A jumping robot stores its energy in torsion springs round the pivots of its links. Two of opposite hand share each pivot; this is one of them.

Datum: the pivot's centre, with the link 28.5° from level.

- The coil surrounds a 6 mm axle. It has 3.2 mm of width, measured from the link's middle plane, and a radius of 4.25 mm.
- One leg lies in the link, parallel to it and 5.3 mm to its inner side, 0.5 mm from the middle plane. Slots 1 mm high hold it from 5 to 10 mm and from 14.5 to 19.5 mm out.
- The other leg presses square on a level steel edge in the block, 4.8 mm out from the pivot and 2.9 mm to the outer side, within the same width.
- Torque: about 67 N mm with the link at 25° and 35 N mm at 51°. Folding the link must tighten the coil.

Twenty a year.

The two torques lie 26° apart, which asks for 70 N mm/rad and a spring relaxed at 80°.

Spring steel wire of 0.8 mm fits. With 2.44 turns at 7.4 mm mean diameter as fitted, EI/L = 206,000 × 0.0201 / 56.7 = 73 N mm/rad, and the legs' own flex brings it near 70. Wire of 0.9 mm would be 1.6 times as stiff. Coiled at a pitch of 0.9 mm, it ends 2.97 mm from the middle plane, inside the 3.2 mm; at 25° the pitch is down to 0.84 mm, and the turns still don't touch. At 67 N mm the wire bends at about 1,340 MPa, high but usual for good spring wire.

The model shows the spring relaxed, as it is coiled: 2.3 turns at 7.86 mm mean diameter, with the long leg at 80° to the short leg's level end. With the link at 28.5° the coil is wound by 51.5°. Coiled to that fitted shape, it would be relaxed there and give only 4 N mm at 25°.

As fitted, the coil's bore is 6.6 mm, and at 25° it still leaves nearly 0.3 mm round the axle. At 51° the coil has grown to a radius of 4.2 mm, inside the 4.25 mm. It reaches its relaxed 4.33 mm only at 80°.

The long leg leaves the coil at 18° and is bent straight at 2.5 mm radius, which lifts it to 5.52 mm from the coil's centre. Winding to 28.5° takes 0.23 mm off the coil's radius and so brings the leg to the 5.3 mm line. It ends at 19 mm, in the second slot. The short leg leaves at 25° to the edge, then bends level for its last 1.6 mm, so that it presses square.

The model, in FreeCAD:

```python
"""Left-hand spring, drawn relaxed, as it is coiled; fitted with the link at 28.5°, it is wound by 51.5°.

From the coil's centre, x runs out along the link, z to its inner side and y along the axle; level lies 80° from x.
"""

from math import cos, radians, sin
import FreeCAD as App
import Part
from FreeCAD import Vector

OFFSET = 5.52  # the long leg lies this far to the link's inner side; 5.3 when the coil is wound to 28.5°
LINK_ANGLE = 80  # from level, where the spring is relaxed
SPRING_WIRE, COIL_R, COIL_PITCH, COIL_TURNS = 0.8, 3.93, 0.9, 2
SHORT_LEG, SHORT_LEG_RISE, TIP_R, TIP_L = 1.6, 25, 2, 1.6  # the short leg rises from the coil and ends level, so that it presses square on its seat
KINK, KINK_R = 18, 2.5  # brings the long leg out to OFFSET, parallel to the link
LONG_LEG_TO, LONG_LEG_Y = 19, 0.5
COIL_SWEEP = 360 * COIL_TURNS + 180 + SHORT_LEG_RISE - LINK_ANGLE - KINK


def polar(r, angle):
    return Vector(r * cos(radians(angle)), r * sin(radians(angle)), 0)


KINK_CENTRE = Vector(((OFFSET - KINK_R) * cos(radians(KINK)) + KINK_R - COIL_R) / sin(radians(KINK)), OFFSET - KINK_R, 0)
COIL_START = KINK + 90 + COIL_SWEEP
TIP_CENTRE = polar(COIL_R + TIP_R, COIL_START) + polar(SHORT_LEG, COIL_START + 90)
SHORT_LEG_TIP = TIP_CENTRE + polar(TIP_R, 90 - LINK_ANGLE) + polar(TIP_L, -LINK_ANGLE)
SHORT_LEG_Y = LONG_LEG_Y + COIL_PITCH * COIL_SWEEP / 360
hand = 1

on = lambda v, y: Vector(v.x, hand * y, v.y)

bend = [on(TIP_CENTRE + polar(TIP_R, 90 - LINK_ANGLE + a), SHORT_LEG_Y) for a in (0, SHORT_LEG_RISE / 2, SHORT_LEG_RISE)]
tip = on(SHORT_LEG_TIP, SHORT_LEG_Y)

coil = Part.makeHelix(COIL_PITCH, SHORT_LEG_Y - LONG_LEG_Y, COIL_R, 0, hand > 0)
coil_x, coil_z = on(polar(1, COIL_START), 0), Vector(0, -hand, 0)
coil.Placement = App.Placement(Vector(0, hand * SHORT_LEG_Y, 0), App.Rotation(coil_x, coil_z.cross(coil_x), coil_z, "ZXY"))

kink = [on(KINK_CENTRE + polar(KINK_R, 90 + a), LONG_LEG_Y) for a in (KINK, KINK / 2, 0)]

path = Part.Wire([
    Part.LineSegment(tip, bend[0]).toShape(),
    Part.Arc(*bend).toShape(),
    Part.LineSegment(bend[-1], on(polar(COIL_R, COIL_START), SHORT_LEG_Y)).toShape(),
    coil.Edges[0],
    Part.LineSegment(on(polar(COIL_R, KINK + 90), LONG_LEG_Y), kink[0]).toShape(),
    Part.Arc(*kink).toShape(),
    Part.LineSegment(kink[-1], on(Vector(LONG_LEG_TO, OFFSET, 0), LONG_LEG_Y)).toShape(),
])
section = Part.Wire([Part.Circle(tip, bend[0] - tip, SPRING_WIRE / 2).toShape()])

result = path.makePipeShell([section], True, False)
Part.show(result)
```
